The left wall of the stainer's bath chamber has a port, 350 mm long and 80 mm high with 5 mm corners, for linking the machine to a coverslipper. On machines that work alone the port has to be closed. Please design the closure.

It goes on the chamber side of the wall, which is flat there. The wall has four M3 threads, 185 mm to either side of the port's centre and 49.5 mm above and below it. Nothing else stands close to the wall in this area.

The closure carries only its own weight. It sees splashes and vapour of water, ethanol, xylene and stains, and is wiped clean. Fans draw air out of the chamber, so a small leak at the edge pulls room air in and lets no vapour out. A fitter must be able to take it off later from inside the chamber. Plan for 200 a year.

A flat plate does this job, because the wall round the port is flat and there is no load. I laser-cut it from 1.52 mm 304 stainless, which stands the solvents, and passivate it. It has no folds, so it wipes clean.

The plate is 390 x 115 mm. It overlaps the port by 20 mm at each end and by 17.5 mm above and below. That puts the four 3.4 mm screw holes on solid wall, 10 mm from the plate's ends and 8 mm from its long edges. The corners have a 3 mm radius, so they do not catch a cloth or a hand.

There is no gasket. The chamber is under slight suction, so what passes the metal joint is room air going in. The screws go in from the chamber side, and a fitter can remove the plate without opening the outer covers.

The model, in build123d:

```python
"""Hatch, drawn in its place in the machine.

The origin is the cabinet's front left corner on the bench; x runs to the right, y to the rear and z up.
The port's centre is at y 295, z 289.5, and the wall's chamber face at x 55.
"""

from math import cos, radians, sin
from build123d import *

W, D, H = 1200, 620, 600
T = 1.52
LIGHT = 0.91
STOUT = 1.9
HEAVY = 3.04
BASE = 60
CREASE = 255
LEAN = 12
LEFT, RIGHT, BACK = 55, 898, 510  # chamber faces
MID, DECK, REAR = (LEFT + RIGHT) / 2, BASE + LIGHT, D - T
RIBS = (127, 330, 620, 834, 1135)
SIDE_SCREWS = [(351, 443), (98, 413), (25, 306), (127, 133), (274, 133), (476, 133)]
CONSOLE_X = 1049
STRIP_UP = 58
WINDOW_LOW = 281
WINDOW_END = 395
BEAD_W, BEAD_HOLES = 18, [(175 * k, 0) for k in range(-2, 3)]  # strips that clamp the pane's front and rear edges
HOOD_AXIS = (440, H + 2.5)
DOOR_AXIS = (2.5, BASE + 2.5)
FILTER_X = 522
FILTER_Z = 494.5
BOX_BACK = 590
FANS = (420, 624)
FILTER_EARS = 249
GASKET_GAP = 2
SPACER, LEDGE_LOW, LEDGE_TOP = 19, 483, 543
CORNER_TAB = (119, 329)
LEDGE_W = SPACER + T
PITCH_X, PITCH_Y = 98, 120
COLS, ROWS = [150 + PITCH_X * i for i in range(7)], [84 + PITCH_Y * j for j in range(4)]
SHELF = 113
PEG_OFF = 40
PEG_Z = 98.5
DRAWERS = (COLS[1], COLS[5])
RUNNER_OFF = 162
RUNNER_Y = 25
RUNNER_L = 250
BED = 22
MAIN_TOP = 103
MAIN_H = 19.05
FEED = (591, MAIN_TOP - MAIN_H / 2)
HEATER = (199, 102)
WATER = (775, FEED[1])
AX = COLS[5]
AY = ROWS[0]
X_RANGE, Y_RANGE, Z_RANGE = (-492, 110), (-2, 362), (-108, 17)
SPINE, BEAM_LOW, BEAM_W, BEAM_H, Y_RAIL_Z = AX + 76, 280, 15.875, 25.4, 294.5
SPINE_IN, BEAM_TOP = SPINE + HEAVY, BEAM_LOW + BEAM_H
BEAM_X = SPINE_IN + 13
SLED_T, SLED_X, SLED_BACK, TUBE, X_RAIL_Y = 9.53, AX + 132, 606, 50.8, 545
TUBE_TOP = BEAM_LOW - SLED_T - 28
PULLEY_R = 6.37
BELT_T = 1.38
BELT_UP = 17.5
IDLER_UP = 11.15
JAW = 12.7
BELT_OFF = JAW + BELT_T / 2 + PULLEY_R
XB_Y, XB_Z, X_IDLER, X_MOTOR = SLED_BACK - BELT_OFF, TUBE_TOP + BELT_UP, 200, 985
YB_X, YB_Z, Y_IDLER, Y_MOTOR = SPINE_IN + BELT_OFF, BEAM_TOP + IDLER_UP, 66, 586
COLUMN_TOP = 512
SCREW_X = AX + 97
Z_BLOCK = 421
NUT_Z = 445
HOOK_HALF = 11
FOOT_Z = 274.5
MOTOR_Z, PILLAR, SENSE = COLUMN_TOP - T - 34, 35, 1  # SENSE: gap from a home sensor to its flag
CHAIN_GAP = 0.5
Y_CHAIN_X = BEAM_X + BEAM_W + CHAIN_GAP + 5
GUIDES = {"X": (15, 15, 34, 61, 28, 4.3, 26, 26), "Y": (12, 8, 27, 45, 13, 3, 20, 20), "Z": (9, 6.5, 20, 29, 10, 2, 10, 15)}
BUFFERS = {"X": (12, 5.2, 4), "Y": (8, 3.2, 3), "Z": (8, 3.2, 3)}  # diameter, bore, height
BOARD_Y, BOARD_Z, BOARD_L, BOARD_H, STANDOFF = 300, 370, 170, 110, 8
PSU_X = 1060
PSU_Y = 300
PSU_SPACER = 12
PSU_T = 3.42
INLET = (1110, 105)
LAN = (1050, 105)
EARTH = (1155, 105)
PSU_Z = BASE + PSU_SPACER + PSU_T
LANE = 590
CHAIN_Z = 193.5
X, Y, Z = Vector(1, 0, 0), Vector(0, 1, 0), Vector(0, 0, 1)
CUT = Mode.SUBTRACT
SLOPE = Plane((0, 0, CREASE), X, (0, -cos(radians(LEAN)), sin(radians(LEAN))))
SIDES = ((LEFT, X), (RIGHT, -X))


def aim(at, way, across=None):
    return Location(Plane(at, x_dir=across, z_dir=way))


def grid(xs, ys, zs):
    many = lambda v: v if isinstance(v, (list, tuple)) else [v]
    return [Vector(x, y, z) for x in many(xs) for y in many(ys) for z in many(zs)]


def both(middle, half):
    return middle - half, middle + half


STANDS = [Pos(x - 19, BACK + T, BASE) for x in (RIBS[0], RIBS[3])]
BEDS = [Pos(x, RUNNER_Y, DECK) for c in DRAWERS for x in both(c, RUNNER_OFF)]
RUNNERS = [Pos(0, 0, BED) * p for p in BEDS]
CARRIERS = [Pos(MID, y, SHELF) for y in ROWS[1:3]]
BEADS = [SLOPE.location * Pos(MID, (WINDOW_LOW - BEAD_W / 2 - CREASE) / cos(radians(LEAN))) * Rot(180, 0, 0), Pos(MID, WINDOW_END + BEAD_W / 2, H) * Rot(180, 0, 0)]
LEDGES = [aim((x, 304, (LEDGE_LOW + LEDGE_TOP) / 2), Z, way) for x, way in SIDES]
CATCHES = [aim((x, 16 + T, 216), Z * way.X, way) for x, way in SIDES]
HINGES = [Pos(x, *DOOR_AXIS) for x in (270, 760)] + [Pos(x, *HOOD_AXIS) for x in both(MID, 346)]
LEAVES = HINGES[:2] + [p * Rot(180, 0, 0) for p in HINGES[2:]]
MOTORS = [aim((X_MOTOR, XB_Y, TUBE_TOP), Z, -Y), aim((YB_X, Y_MOTOR, YB_Z + BELT_UP), -Z, X)]
IDLERS = [Pos(X_IDLER, XB_Y, XB_Z - IDLER_UP), Pos(YB_X, Y_IDLER, BEAM_TOP)]
JAWS = [aim((SLED_X, SLED_BACK, XB_Z), -Y, X), aim((SPINE_IN, AY + 10, YB_Z), X, Y)]
PILLARS = [aim((SPINE_IN, AY + 21, z), X) for z in (345, 400)]
SENSORS = [aim((SLED_X + X_RANGE[1] + 9, X_RAIL_Y + TUBE / 2, CHAIN_Z + SENSE + 4), Y, X),
           aim((BEAM_X + BEAM_W, AY + Y_RANGE[1] + 18, FOOT_Z + HEAVY + SENSE + 4), X, Y),
           aim((SCREW_X - 1, AY + HOOK_HALF + HEAVY + SENSE + 4, MOTOR_Z - HEAVY), -Z, -X)]
EARTHS = {"Service plate-1": (aim((EARTH[0], REAR, EARTH[1]), -Y), T), "Plinth-1": (aim((1085, 470, BASE - STOUT), Z), STOUT),
          "Right frame-1": (aim((W - T, 200, 105), -X), T)}  # studs, and the sheet that each is pressed into
FAN_PLACES = [aim((x, BOX_BACK, FILTER_Z), Y, X) for x in FANS]
BOARD = aim((RIGHT + T + STANDOFF - T, BOARD_Y, BOARD_Z), X, Y)
BOARD_HOLES = [(x, y) for x in (0, *both(0, BOARD_L / 2 - 5)) for y in both(0, BOARD_H / 2 - 5)]
LIGHT_BOARD = SLOPE.location * Pos(CONSOLE_X, STRIP_UP, -STANDOFF - 1.6)
LIGHT_HOLES = [(x, 24) for x in (-105, 0, 105)]
RAILS = {"X": aim((SLED_X, X_RAIL_Y, TUBE_TOP), Z, X), "Y": aim((BEAM_X, AY, Y_RAIL_Z), -X, Y), "Z": aim((SPINE, AY, Z_BLOCK), -X, Z)}
RAIL_ENDS = {k: (r[0] - (GUIDES[k][3] + BUFFERS[k][0]) / 2, r[1] + (GUIDES[k][3] + BUFFERS[k][0]) / 2) for k, r in zip("XYZ", (X_RANGE, Y_RANGE, Z_RANGE))}


def on(places, *points):
    return [(p * Pos(*point)).position for p in places for point in points]


def rail_screws(k, first, pitch, count, seat):
    """Rails come with holes every 60 (HGH15), 25 (MGN12) or 20 mm (MGN9), and are cut so that the end stops stand clear of these."""
    return on([RAILS[k]], *[(first + pitch * i, 0, seat) for i in range(count)])


def stop_screws(k):
    return on([RAILS[k]], *[(s, 0, GUIDES[k][1] + BUFFERS[k][2]) for s in RAIL_ENDS[k]])


def block_screws(k, plate):
    top, _, along, across = GUIDES[k][4:]
    return on([RAILS[k]], *[(x, y, top + plate) for x in both(0, along / 2) for y in both(0, across / 2)])


SCREWS = {
    "beds": ("B4x8", Z, on(RUNNERS, (0, 14, 1.2), (0, RUNNER_L - 20, 1.2)), ["Runner"], "Runner bed"),
    "wall feet": ("B4x8", Z, grid((LEFT - 12, RIGHT + 12), (70, 270, 470), BASE + T) + grid((300, 500, 700), BACK + 12, BASE + T),
                  ["Left wall", "Right wall", "Back wall"], "Plinth"),
    "left corner": ("B3x6", -Y, grid(LEFT + 33, BACK, (150, 350, 420, 525)) + grid(CORNER_TAB[0], BACK, CORNER_TAB[1]), ["Back wall"], "Left wall"),
    "right corner": ("B3x6", -Y, grid(RIGHT - 12, BACK, (130, 250, 390, 570)), ["Back wall"], "Right wall"),
    "left pegs": ("C4x8", X, on(CARRIERS, *grid(LEFT + T - MID, both(0, PEG_OFF), PEG_Z - SHELF)), ["Deck end"], "Left wall"),  # the carriers hang on these heads
    "right pegs": ("C4x8", -X, on(CARRIERS, *grid(RIGHT - T - MID, both(0, PEG_OFF), PEG_Z - SHELF)), ["Deck end"], "Right wall"),
    "left ledge": ("B3x25", X, on(LEDGES[:1], *grid(LEDGE_W, (-185, 185), (-12, 12))), ["Ledge", "Spacer"], "Left wall"),
    "right ledge": ("B3x25", -X, on(LEDGES[1:], *grid(LEDGE_W, (-185, 185), (-12, 12))), ["Ledge", "Spacer"], "Right wall"),
    "hatch": ("B3x6", X, grid(LEFT + T, (110, 480), (240, 339)), ["Hatch"], "Left wall"),
    "left catch": ("B3x16", X, on(CATCHES[:1], (12, 14, 0), (12, 32, 0)), ["Catch"], "Left wall"),
    "right catch": ("B3x16", -X, on(CATCHES[1:], (12, 14, 0), (12, 32, 0)), ["Catch"], "Right wall"),
    "heater": ("B3x6", Y, grid(both(HEATER[0], 36), BACK + T + 2, HEATER[1]), ["Heater"], "Back wall"),
    "fans": ("B3x30", Y, on(FAN_PLACES, *grid(both(0, 35.75), both(0, 35.75), 25)), ["Fan"], "Filter box"),
    "filter box": ("B3x6", -Y, grid(both(FILTER_X, 296), BACK, 522) + grid(both(FILTER_X, 171), BACK, 417), ["Back wall"], "Box flange"),
    "filter": ("K4x8", -Y, grid(both(FILTER_X, FILTER_EARS), BACK - GASKET_GAP - 2, FILTER_Z), ["Filter"], "Back wall"),
    "stand feet": ("B4x12", Z, on(STANDS, (19, 20, HEAVY), (19, 48, HEAVY)), ["Stand", "Plinth"], "Plinth rib"),
    "stand fronts": ("B3x6", Y, on(STANDS, (19, HEAVY, 35), (19, HEAVY, 95)), ["Stand"], "Back wall"),
    "stand tops": ("B4x8", -Z, on(STANDS, *grid(19, (21, 46), TUBE_TOP - TUBE - BASE - HEAVY)), ["Stand"], "X beam"),
    "X rail": ("C4x16", Z, rail_screws("X", -490, 60, 11, 9.7), ["X rail"], "X beam"),
    "X buffers": ("C5x25", Z, stop_screws("X"), ["X rail", "X buffer"], "X beam"),
    "motor plate": ("B4x8", Z, grid((935, 951), both(X_RAIL_Y, 14), TUBE_TOP + HEAVY), ["Motor plate"], "X beam"),
    "idler plate": ("B4x12", Z, grid(X_IDLER, both(X_RAIL_Y, 14), XB_Z - IDLER_UP), ["Idler plate"], "X beam"),
    "X motor": ("B3x6", Z, on(MOTORS[:1], *grid(both(0, 15.5), both(0, 15.5), HEAVY)), ["Motor plate"], "Motor"),
    "X idler": ("B4x25", Z, on(IDLERS[:1], (0, 0, IDLER_UP + 4.35)), ["Idler hub"], "Idler plate"),
    "X sensor": ("B3x12", Y, on(SENSORS[:1], (6, 0, 8)), ["Home sensor"], "X beam"),
    "sled": ("C4x14", Z, block_screws("X", SLED_T), ["Sled"], "X block"),
    "beam": ("C5x20", -Z, grid(BEAM_X + BEAM_W / 2, (521, 598), BEAM_LOW - SLED_T), ["Sled"], "Y beam"),
    "motor stand": ("B4x12", Z, grid(SLED_X + 12, (576, 596), BEAM_LOW + HEAVY), ["Motor stand"], "Sled"),
    "chain bracket": ("B4x12", Y, grid(both(SLED_X - 6, 8), SLED_BACK + HEAVY, BEAM_LOW - SLED_T / 2), ["Chain bracket"], "Sled"),
    "X chain fixed": ("B3x6", Z, grid(558, LANE, BASE + 2), ["X chain"], "Plinth"),
    "X chain moving": ("B3x6", Z, grid(SLED_X - 10, LANE, CHAIN_Z + 2), ["X chain"], "Chain bracket"),
    "Y chain fixed": ("B3x6", X, grid(BEAM_X + BEAM_W + CHAIN_GAP + 1.2, AY + 190, FOOT_Z + 17), ["Y chain"], "Y beam"),
    "Y chain moving": ("B3x4", -Z, grid(Y_CHAIN_X, AY + 6, FOOT_Z - 1.2), ["Y chain"], "Spine"),
    "X clamp": ("B3x20", Y, on(JAWS[:1], (0, -5, -HEAVY), (0, 5, -HEAVY)), ["Chain bracket", "Belt jaw"], "Belt cap"),
    "Y motor": ("B3x6", -Z, on(MOTORS[1:], *grid(both(0, 15.5), both(0, 15.5), HEAVY)), ["Motor stand"], "Motor"),
    "Y rail": ("C3x10", -X, rail_screws("Y", 30, 75, 5, 3.5), ["Y rail"], "Y beam"),
    "Y buffers": ("B3x16", -X, stop_screws("Y"), ["Y rail", "Buffer"], "Y beam"),
    "Y idler": ("B4x25", Z, on(IDLERS[1:], (0, 0, IDLER_UP + 4.35)), ["Idler hub"], "Y beam"),
    "Y sensor": ("B3x12", X, on(SENSORS[1:2], (6, 0, 8)), ["Home sensor"], "Y beam"),
    "beam cover": ("B3x25", -Z, grid(BEAM_X + 10, (55, 497), BEAM_LOW - SPACER - T), ["Beam cover", "Spacer"], "Y beam"),
    "spine": ("B3x6", -X, block_screws("Y", HEAVY), ["Spine"], "Y block"),
    "Y clamp": ("B3x20", -X, on(JAWS[1:], (0, -5, -HEAVY), (0, 5, -HEAVY)), ["Spine", "Belt jaw"], "Belt cap"),
    "Z rail": ("C3x6", -X, rail_screws("Z", -95.5, 60, 3, 3), ["Z rail"], "Spine"),
    "Z buffers": ("B3x12", -X, stop_screws("Z"), ["Z rail", "Buffer"], "Spine"),
    "Z motor": ("C2.5x6", -Z, grid(both(SCREW_X, 11.5), both(AY, 11.5), MOTOR_Z - HEAVY), ["Spine"], "Z motor"),
    "Z sensor": ("B3x12", -Z, on(SENSORS[2:], (6, 0, 8)), ["Home sensor"], "Spine"),
    "Z carriage": ("B3x10", -X, block_screws("Z", 7.5), ["Z carriage"], "Z block"),
    "front finger": ("B3x10", -Y, grid(SPINE - 13.75, AY - HOOK_HALF - HEAVY, both(Z_BLOCK, 12)), ["Hook"], "Z carriage"),
    "rear finger": ("B3x10", Y, grid(SPINE - 13.75, AY + HOOK_HALF + HEAVY, both(Z_BLOCK, 12)), ["Hook"], "Z carriage"),
    "front nut": ("B3x10", -Y, grid(both(SCREW_X, 6.5), AY - HOOK_HALF - HEAVY, NUT_Z - 1), ["Hook"], "Nut block"),
    "rear nut": ("B3x10", Y, grid(both(SCREW_X, 6.5), AY + HOOK_HALF + HEAVY, NUT_Z - 1), ["Hook"], "Nut block"),
    "lead nut": ("B3x10", Z, grid(SCREW_X, both(AY, 7), NUT_Z + 9), ["Lead nut"], "Nut block"),
    "column cover": ("B3x6", X, on(PILLARS, (0, 0, PILLAR + T)), ["Column cover"], "Pillar"),
    "drawer 1": ("B3x6", Z, on(RUNNERS[:2], (0, 35, 9.5 + T), (0, 100, 9.5 + T)), ["Drawer"], "Runner slide"),
    "drawer 2": ("B3x6", Z, on(RUNNERS[2:], (0, 35, 9.5 + T), (0, 100, 9.5 + T)), ["Drawer"], "Runner slide"),
    "valve": ("B4x8", Y, grid(both(WATER[0], 24), REAR, WATER[1]), ["Valve plate"], "Valve"),
    "valve plate": ("B4x8", Z, grid(both(WATER[0], 23), REAR - 12, BASE + T), ["Valve plate"], "Plinth"),
    "inlet": ("B3x6", Y, grid(both(INLET[0], 20), REAR + 3, INLET[1]), ["Inlet"], "Service plate"),
    "lan": ("B3x6", Y, grid(both(LAN[0], 14), REAR, LAN[1]), ["Service plate"], "LAN socket"),
    "service plate": ("B4x8", Z, grid((1080, 1178), REAR - 12, BASE + T), ["Service plate"], "Plinth"),
    "supply": ("B4x6", -Z, grid(both(PSU_X, 25), both(PSU_Y, 75), PSU_Z - PSU_T), ["Supply plate"], "Supply"),  # it allows 3 of depth
    "supply plate": ("B4x20", Z, grid(PSU_X, PSU_Y - 117, PSU_Z) + grid(both(PSU_X, 40), PSU_Y + 117, PSU_Z), ["Supply plate"], "Plinth"),
    "board": ("B3x6", X, on([BOARD], *[(x, y, 1.6) for x, y in BOARD_HOLES]), ["Control board"], "Standoff"),
    "light": ("B3x6", -SLOPE.z_dir, on([LIGHT_BOARD], *LIGHT_HOLES), ["Light board"], "Standoff"),
    "top left": ("B3x6", -X, grid(LEFT - T, (460, 492), H - 12), ["Left wall"], "Top cover"),
    "top right": ("B3x6", X, grid(RIGHT + T, (460, 492), H - 12), ["Right wall"], "Top cover"),
    "top": ("B3x6", Z, grid((200, MID, 753), BACK + 12, H), ["Top cover"], "Back wall"),
    "cheek top": ("B3x6", Z, grid(LEFT - 8, (250, 480), H), ["Cheek"], "Left wall"),
    "console top": ("B3x6", Z, grid(RIGHT + 8, (250, 480), H), ["Console"], "Right wall"),
    "cheek foot": ("B3x6", -Z, grid(25, (80, 310, 540), BASE - STOUT), ["Plinth"], "Left frame"),
    "frame foot": ("B3x6", -Z, grid(W - 25, (80, 310, 540), BASE - STOUT), ["Plinth"], "Right frame"),
    "console foot": ("B3x6", -Z, grid((995, 1090), 12, BASE - STOUT), ["Plinth"], "Console"),
    "left panel": ("B3x6", -X, [Vector(0, *p) for p in SIDE_SCREWS], ["Side panel"], "Left frame"),
    "right panel": ("B3x6", X, [Vector(W, *p) for p in SIDE_SCREWS], ["Side panel"], "Right frame"),
    "rear left": ("B3x6", -X, grid(0, D - 16, (133, 417, 548)), ["Rear cover"], "Left frame"),
    "rear right": ("B3x6", X, grid(W, D - 16, (133, 417, 548)), ["Rear cover"], "Right frame"),
    "rear top": ("B3x6", Y, grid((200, MID, 753), D, H - 12), ["Rear cover"], "Top cover"),
    "door leaves": ("B3x6", -Z, on(LEAVES[:2], (-6, 9.5, 1), (6, 9.5, 1)), ["Hinge leaf"], "Door"),
    "door hinges": ("B3x6", Z, on(HINGES[:2], (-22, 9.5, -1), (22, 9.5, -1)), ["Hinge"], "Plinth"),
    "hood leaves": ("B3x6", Z, on(LEAVES[2:], (-6, 9.5, 1), (6, 9.5, 1)), ["Hinge leaf"], "Hood frame"),
    "hood hinges": ("B3x6", Z, on(HINGES[2:], (-22, 9.5, -1), (22, 9.5, -1)), ["Hinge"], "Top cover"),
    "pane": ("B3x12", Z, on(BEADS[1:], *BEAD_HOLES), ["Hood frame"], "Pane nut"),
}
CLEARANCE, PITCH = {2.5: 2.9, 3: 3.4, 4: 4.5, 5: 5.5}, {2.5: 0.45, 3: 0.5, 4: 0.7, 5: 0.8}
CLINCH = {3: (4.2, 6.3, 1.5), 4: (5.4, 7.9, 2)}  # shank, body, height
THIN = {"Plinth": STOUT, "Plinth rib": STOUT} | dict.fromkeys(("Left wall", "Right wall", "Back wall", "Runner bed", "Filter box", "Box flange", "Service plate", "Top cover",
                                                              "Left frame", "Right frame", "Console", "Door", "Hood frame"), T)


def size_of(screw):
    return [float(v) for v in screw[1:].split("x")]


def screw_holes(name, place=Location()):
    """Clearance holes, threads and clinch holes of the screws that meet this piece, and the hole for its earth stud."""
    cutters = [stud * Solid.make_cylinder(1.99, t) for copy, (stud, t) in EARTHS.items() if copy == name + "-1"]
    for screw, way, seats, passes, holder in SCREWS.values():
        d, length = size_of(screw)
        if name in passes:
            cutters += [aim(s, -way) * Solid.make_cylinder(CLEARANCE[d] / 2, length) for s in seats]
        if name == holder:
            cutters += [aim(s, -way) * Solid.make_cylinder((CLINCH[d][0] if name in THIN else d) / 2, length + 2.5 * PITCH[d]) for s in seats]
    add([place.inverse() * c for c in cutters], mode=CUT)


with BuildPart() as p:
    with BuildSketch(Plane.YZ.offset(LEFT)), Locations((295, 289.5)):
        RectangleRounded(390, 115, 3)
    extrude(amount=T)
    screw_holes("Hatch")

result = p.part
```
